We need the piece that ties a solar module clamp to its rail and takes the clamp's M6 screw. Measure from the rail's top and centre line.

- Rail: 24 mm flat top with an open channel along its middle, shoulders falling at 40 degrees to 40 mm wide, ledges facing down at 8.5 mm below the top, 34 mm wide beneath.
- Screw: vertical, on the centre line. Its tip stands between 0 and 20 mm above the rail; the thread must be fully engaged throughout.
- The clamp's washer comes down to 32 mm above the rail. A leg on the head swings round the screw: more than 15 mm above the rail, stay within a 12.5 mm radius. Between the thinnest frames the leg then comes down beside this piece to 2.5 mm above the rail. Its two flanges are 9 mm apart, with their edges 11.7 mm from the centre line, sloping back to 14.2 mm over the lowest 2.1 mm; the web between them is 15.5 mm out.
- Module frames stand 15 mm apart, with this piece between them.

The screw pulls up with 3.75 kN, at worst 5.4 kN. The piece goes on anywhere along the rail by hand, with 80 N at most, and slides. Outdoors, 25 years; 2,000,000 a year.

The piece must spring over the ledges and then carry 3.75 kN, so I make it one U of 12 × 2 mm strip with inward hooks.

Its bridge is 20 mm across; with the 12 mm width, the corners lie at a radius of 11.7 mm, inside the swing. Lower down, the flares clear the leg's flanges by about 0.5 mm, and the ribs stand between them. At 26.5 mm above the rail it clears the washer. The collar ends 23 mm up, so the highest screw tip still passes it by 3 mm.

The hooks reach 1.8 mm under the ledges. Rocked on from one side, each leg spreads only 0.65 mm. Ribs stiffen the flare bends, leaving the upper legs to flex.

Each hook sees about 1,875 × 2.95 / 8 + 1,875 / 24 = 770 MPa. Soft S355 would yield, but it takes the 1.6 mm inside bends and the drawn collar. It is therefore stamped soft, then case hardened and zinc flake coated. The slight yield expected at 5.4 kN needs a pull test.

The model, in CadQuery:

```python
"""Rail clip. Z = 0 is at its feet, 10.5 mm below the rail's top; X runs along the rail."""

from math import cos, radians, sin, tan
import cadquery as cq

RAIL_W = 40  # the system's own 40 x 37 rail; the screw's tip stands over its open channel
THREAD_D = 6
CLIP_T, CLIP_W, CLIP_H = 2, 12, 37
BRIDGE_SPAN, FOOT_SPAN, FLARE = 20, 45, 50
BRIDGE_R, WAIST_R, FOOT_R = 3.6, 6, 3.6  # on the outer face
HOOK_GRIP = 1.8  # under each ledge of the rail; the screw's pull draws the hooks in until the ledges bed in their bends
LEAD_H, LEAD_ANGLE = 1.6, 25  # lead-in on the hooks' ends; the clip is hooked on one side and rocked on
RIB_H, RIB_R, RIB_FLANK, RIB_LEAN, RIB_BLEND, RIB_L = 3.7, 2.6, 30, 17, 1, 26
BEVEL_W, BEVEL_H = 0.3, 1.5  # where the bridge's bends draw its edges in
COLLAR_D, COLLAR_H = THREAD_D + CLIP_T, 1.5  # threaded collar, as high as the hole's metal gives
ENTRY_R = 0.5  # where the collar is drawn in
HOOK_GAP = RAIL_W - 2 * HOOK_GRIP
TOE_Y = FOOT_SPAN / 2 - FOOT_R + FOOT_R / tan(radians(45 - FLARE / 2))  # where flare and hook would meet
WAIST_Z = (TOE_Y - BRIDGE_SPAN / 2) / tan(radians(FLARE))


def bead_section(plane, radius, flank, depth):
    """A vee with a round crest about the origin; it opens toward -y."""
    apex = radius / sin(radians(flank))
    half = (apex + depth) * tan(radians(flank))
    x, y = radius * cos(radians(flank)), radius * sin(radians(flank))
    return (
        plane.moveTo(-half, -depth)
        .lineTo(half, -depth)
        .lineTo(x, y)
        .threePointArc((0, radius), (-x, y))
        .close()
    )


def clip_form(inset, width=CLIP_W):
    """All that lies within the clip's outer face (inset 0) or inner face (inset CLIP_T)."""
    toe = (TOE_Y - inset / tan(radians(45 - FLARE / 2)), inset)
    waist = (BRIDGE_SPAN / 2 - inset, WAIST_Z - inset * tan(radians(FLARE / 2)))
    corner = (BRIDGE_SPAN / 2 - inset, CLIP_H - inset)
    form = (
        cq.Workplane("YZ")
        .polyline([(0, inset), toe, waist, corner, (0, CLIP_H - inset)])
        .close()
        .extrude(width / 2, both=True)
    )
    for point, radius in (toe, FOOT_R - inset), (waist, WAIST_R + inset), (corner, BRIDGE_R - inset):
        form = form.edges("|X").edges(cq.selectors.NearestToPointSelector((0, *point))).fillet(radius)
    # Rib across the waist
    rib_plane = (
        cq.Workplane("XY", origin=(0, BRIDGE_SPAN / 2, WAIST_Z))
        .transformed(rotate=(RIB_LEAN, 0, 0))
        .center(0, RIB_H - RIB_R)
    )
    rib = bead_section(rib_plane, RIB_R - inset, RIB_FLANK, RIB_H).extrude(RIB_L / 2, both=True)

    def at_rib_foot(edge):
        """Only the seam between rib and form runs both across the clip and up it."""
        box = edge.BoundingBox()
        return box.xlen > 0.01 and box.zlen > 0.01

    form = form.union(rib).edges().filter(at_rib_foot).fillet(RIB_BLEND + inset)
    return form.mirror("XZ", union=True)


def clip_mouth(width=CLIP_W):
    """The gap between the hooks, which widens toward the rail."""
    lead_y = HOOK_GAP / 2 + LEAD_H * tan(radians(LEAD_ANGLE))
    return (
        cq.Workplane("YZ")
        .polyline([(-lead_y, 0), (lead_y, 0), (HOOK_GAP / 2, LEAD_H), (HOOK_GAP / 2, FOOT_R),
                   (-HOOK_GAP / 2, FOOT_R), (-HOOK_GAP / 2, LEAD_H)])
        .close()
        .extrude(width / 2, both=True)
    )


clip = clip_form(0).cut(clip_form(CLIP_T)).cut(clip_mouth())

# Bevels
bevels = (
    cq.Workplane("XY", origin=(0, BRIDGE_SPAN / 2 - BRIDGE_R, CLIP_H - BRIDGE_R))
    .transformed(rotate=(45, 0, 0))
    .polyline([(CLIP_W / 2, BRIDGE_R), (CLIP_W / 2 - BEVEL_W, BRIDGE_R), (CLIP_W / 2, BRIDGE_R - BEVEL_H)])
    .close()
    .extrude(BRIDGE_R, both=True)
    .mirror("YZ", union=True)
    .mirror("XZ", union=True)
)
clip = clip.cut(bevels)

# Tapped collar
collar = cq.Workplane("XY", origin=(0, 0, CLIP_H - CLIP_T)).circle(COLLAR_D / 2).extrude(-COLLAR_H)
hole = cq.Workplane("XY").circle(THREAD_D / 2).extrude(2 * CLIP_H)
clip = clip.union(collar).cut(hole)
clip = clip.edges("%CIRCLE").edges(">Z").fillet(ENTRY_R)

result = clip
```
